Design the handle by which one person carries a 10 kg floor jack. Allow 300 N for jerks.

It swings on the jack's cross axle, near the balance point, from about 20 degrees forward of upright to 60 back. Take the axle's centre as datum. The frame's outer faces are 89 mm apart. Behind the axle, from 23 mm out, a sheet cover stands 0.8 mm proud of each face, and the legs must swing past it. Against each face on the axle sits a disc 20 mm across and 2 mm thick, then one 23 mm across and at least 2.5 mm thick. These discs go on from outside after the handle is in place, and they must keep it from spreading off. The frame's top edge reaches 20.5 mm above the axle, and gloved fingers must fit between it and the grip.

The handle is bare to damp, oil and knocks. We build 100,000 jacks a year.

A stirrup over the frame puts the hand above the axle. I mould it in 30% glass-filled polypropylene, which needs no coat against damp, and one shot makes bar, legs and eyes.

The bar is 4.5 mm thick and about 9 mm wide, with its top 64 mm above the axle. Alone it would see about 114 MPa under 300 N. A 3 mm rib below it, at least 10 mm deep, brings that to about 26 MPa. The rib has four finger hollows and leaves 26 mm above the frame.

Each eye has a 20.6 mm bore that turns on the smaller disc, and a 23.6 mm recess for the larger one. The 1.6 mm lip between them is caught behind the larger disc, so the legs can't spread. The recesses open outward, so side cores can form them. The faces have 0.7 degrees of draft for a tool that opens along the jack.

CAD program (FreeCAD, mm):

```python
"""Carry handle."""

import math
import FreeCAD as App
import Part
from FreeCAD import Vector

HALF, PLATE_T = 40, 4.5  # half the room between the side plates
OUTSIDE = HALF + PLATE_T
HANDLE_H = 64
HANDLE_EYE = 30
HANDLE_T = 4.5

WASHER_D = 20
WASHER_T = 2
KEEPER_D = 23
HANDLE_BORE, HANDLE_RECESS, HANDLE_LIP = WASHER_D + 0.6, KEEPER_D + 0.6, OUTSIDE + WASHER_T - 0.2  # a lip in each eye is caught behind the larger disc

eye, leg = OUTSIDE + 0.2, OUTSIDE + 2
under = HANDLE_H - HANDLE_T
outer = leg + HANDLE_T


def lines(*points):
    return Part.makePolygon([Vector(0, y, z) for y, z in points]).Edges


def corner(y, z, radius, first, last):
    angles = [math.radians(a) for a in (first, (first + last) / 2, last)]
    points = [Vector(0, y + radius * math.cos(a), z + radius * math.sin(a)) for a in angles]
    return [Part.Arc(*points).toShape()]


outline = Part.Wire(
    lines((outer, 21), (outer, HANDLE_H - 11))
    + corner(outer - 11, HANDLE_H - 11, 11, 0, 90)
    + lines((outer - 11, HANDLE_H), (-(outer - 11), HANDLE_H))
    + corner(-(outer - 11), HANDLE_H - 11, 11, 90, 180)
    + lines(
        (-outer, HANDLE_H - 11),
        (-outer, 21),
        (-(eye + 4.8), 16),
        (-(eye + 4.8), -16),
        (-eye, -16),
        (-eye, 16),
        (-leg, 21),
        (-leg, under - 7),
    )
    + corner(-(leg - 7), under - 7, 7, 180, 90)
    + lines((-(leg - 7), under), (leg - 7, under))
    + corner(leg - 7, under - 7, 7, 90, 0)
    + lines(
        (leg, under - 7),
        (leg, 21),
        (eye, 16),
        (eye, -16),
        (eye + 4.8, -16),
        (eye + 4.8, 16),
        (outer, 21),
    )
)

# half the width, drafted by 0.7 degrees towards the side
width = HANDLE_EYE / 2 + 1
end = outline.makeOffset2D(-width * math.tan(math.radians(0.7)), join=2)
end = end.translated(Vector(width, 0, 0))
half_bar = Part.makeLoft([outline, end], True, True)
bar = half_bar.fuse(half_bar.mirror(Vector(0, 0, 0), Vector(1, 0, 0))).removeSplitter()

reach = OUTSIDE + 10
along = Vector(0, 1, 0)
start = Vector(0, -reach, 0)
web = Part.Face(
    Part.makePolygon(
        [
            Vector(x, -reach, z)
            for x, z in [(-10, 0), (10, 0), (4.5, HANDLE_H + 1), (-4.5, HANDLE_H + 1), (-10, 0)]
        ]
    )
).extrude(Vector(0, 2 * reach, 0))
side = Part.makeCylinder(HANDLE_EYE / 2, 2 * reach, start, along).fuse(web).removeSplitter()
side = side.makeFillet(
    4,
    [
        e
        for e in side.Edges
        if abs(e.CenterOfMass.x) < 12 and abs(e.CenterOfMass.y) < 1 and 5 < e.CenterOfMass.z < 15
    ],
)

# the rib under the bar, with finger hollows
rib = Part.makeBox(3, 2 * leg + 1, 14, Vector(-1.5, -leg - 0.5, under - 13))
for y in (-30, -10, 10, 30):
    rib = rib.cut(Part.makeCylinder(14, 4, Vector(-2, y, under - 24), Vector(1, 0, 0)))

bore = Part.makeCylinder(HANDLE_BORE / 2, 2 * reach, start, along)

handle = bar.common(side).fuse(rib).cut(bore)
for s in (-1, 1):
    handle = handle.cut(
        Part.makeCylinder(HANDLE_RECESS / 2, HANDLE_T, Vector(0, s * HANDLE_LIP, 0), Vector(0, s, 0))
    )

result = handle.removeSplitter()
Part.show(result)
```
